- Hangs a spray nozzle's drop rod under a drone arm and leads its hose out of the arm.
- Datum: the rod's vertical axis and the flat underside of the motor mount.
- Rod: 16 mm outside, 1 mm wall, 165 mm long; about 50 g with its nozzle. It must come out for cleaning.
- Mount: starts 14 mm outboard of the rod's axis. M3 threads at 20 and 30 mm outboard, 24.5 mm to each side. A cover plate begins at 34 mm.
- Arm tube: 40 mm outside, 1 mm wall, its axis 23 mm above the datum face. It has a 14 mm hole on the rod's axis.
- Hose: 8 mm, bending down from the tube into the rod.
- Knocks from crops and hands; chemicals, daily rinsing.
- 1,200 a year.

The rod hangs beside the mount, not under it, so the holder is a 4.5 mm foot with a socket at its end. I mill it from 6061 and anodise it; the foot and the clamp's ear come out of one block.

The foot takes four M3 screws and stops 0.3 mm short of the cover plate. The socket is 24 mm across and grips the rod over 20 mm in a 16.05 mm bore. A 1.2 mm slit and one M3 screw close it, so slackening a single screw frees the rod from the holder.

Above the rod a 4 mm floor serves as its stop, with a 10.5 mm hole for the hose. A 13.5 mm spigot rises 5.5 mm through the arm tube's hole and ends 1.5 mm inside the tube. It keeps the bending hose off the thin edge, and its mouth is chamfered for the same reason.

The part in OpenSCAD (millimetres):

```openscad
// Nozzle holder. Screwed under the mount's neck; a slit socket clamps the drop rod.

$fn = 96;
eps = 0.01;

CLEAR_3 = 3.4;
LEAD_IN = 0.4;
SLIT = 1.2;
MOUNT_CLAMPS = [for (x = [-72, -62], y = [-24.5, 24.5]) [x, y]];
ROD_X = -92;
ROD_D = 16;
ROD_SEAT = ROD_D + 0.05;
HOLDER_D = 24;
HOLDER_H = 24;
HOLDER_T = 4.5;
HOLDER_FLOOR = 4;
HOLDER_HOSE_D = 10.5;
// reaches into the tube and keeps the hose off its edge
SPIGOT_D = 13.5;
SPIGOT_H = 5.5;
SPIGOT_MOUTH = 0.8;
HOLDER_EAR = [-14.5, -16];  // x and z of the clamp screw
FOOT_R = 4;
EAR_R = 3.5;

HOLDER_SCREWS = [for (p = MOUNT_CLAMPS) [p[0] - ROD_X, p[1]]];

module foot() {
    x = HOLDER_SCREWS[3][0];
    y = HOLDER_SCREWS[3][1];
    tx = HOLDER_D / 2 * cos(135);
    ty = HOLDER_D / 2 * sin(135);
    // the slanted sides leave the boss at a tangent
    hull() {
        polygon([[tx, -ty], [0, 0], [tx, ty]]);
        for (side = [-1, 1]) {
            translate([tx + y + 4 - ty + FOOT_R * tan(22.5), side * (y + 4 - FOOT_R)])
                circle(FOOT_R);
            translate([x + 3.7 - FOOT_R, side * (y + 4 - FOOT_R)])
                circle(FOOT_R);
        }
    }
}

module boss() {
    offset(r = -EAR_R) offset(delta = EAR_R) {
        circle(d = HOLDER_D);
        translate([HOLDER_EAR[0] - 4, -5])
            square([4 - HOLDER_EAR[0], 10]);
    }
}

// The room for the hose and, below the floor, for the rod.
module bore() {
    r = ROD_SEAT / 2;
    hose = HOLDER_HOSE_D / 2;
    rotate_extrude()
        polygon([
            [0, SPIGOT_H + eps],
            [hose + SPIGOT_MOUTH + eps, SPIGOT_H + eps],
            [hose, SPIGOT_H - SPIGOT_MOUTH],
            [hose, -HOLDER_FLOOR],
            [r, -HOLDER_FLOOR],
            [r, LEAD_IN - HOLDER_H],
            [r + LEAD_IN + eps, -HOLDER_H - eps],
            [0, -HOLDER_H - eps]
        ]);
}

// A hole on the clamp screw's axis, between two values of y.
module clamp_hole(d, start, end) {
    translate([HOLDER_EAR[0], start, HOLDER_EAR[1]])
        rotate([-90, 0, 0])
            cylinder(d = d, h = end - start);
}

difference() {
    union() {
        translate([0, 0, -HOLDER_T])
            linear_extrude(HOLDER_T) foot();
        translate([0, 0, -HOLDER_H])
            linear_extrude(HOLDER_H) boss();
        translate([0, 0, -1])
            cylinder(d = SPIGOT_D, h = SPIGOT_H + 1);
    }
    bore();
    translate([-30, -SLIT / 2, -1.5 * HOLDER_H])
        cube([30, SLIT, 3 * HOLDER_H]);
    clamp_hole(6, 5, 15);
    clamp_hole(CLEAR_3, 0, 15);
    clamp_hole(3, -15, 0);
    for (p = HOLDER_SCREWS)
        translate([p[0], p[1], -HOLDER_T - 1])
            cylinder(d = CLEAR_3, h = HOLDER_T + 2);
}
```
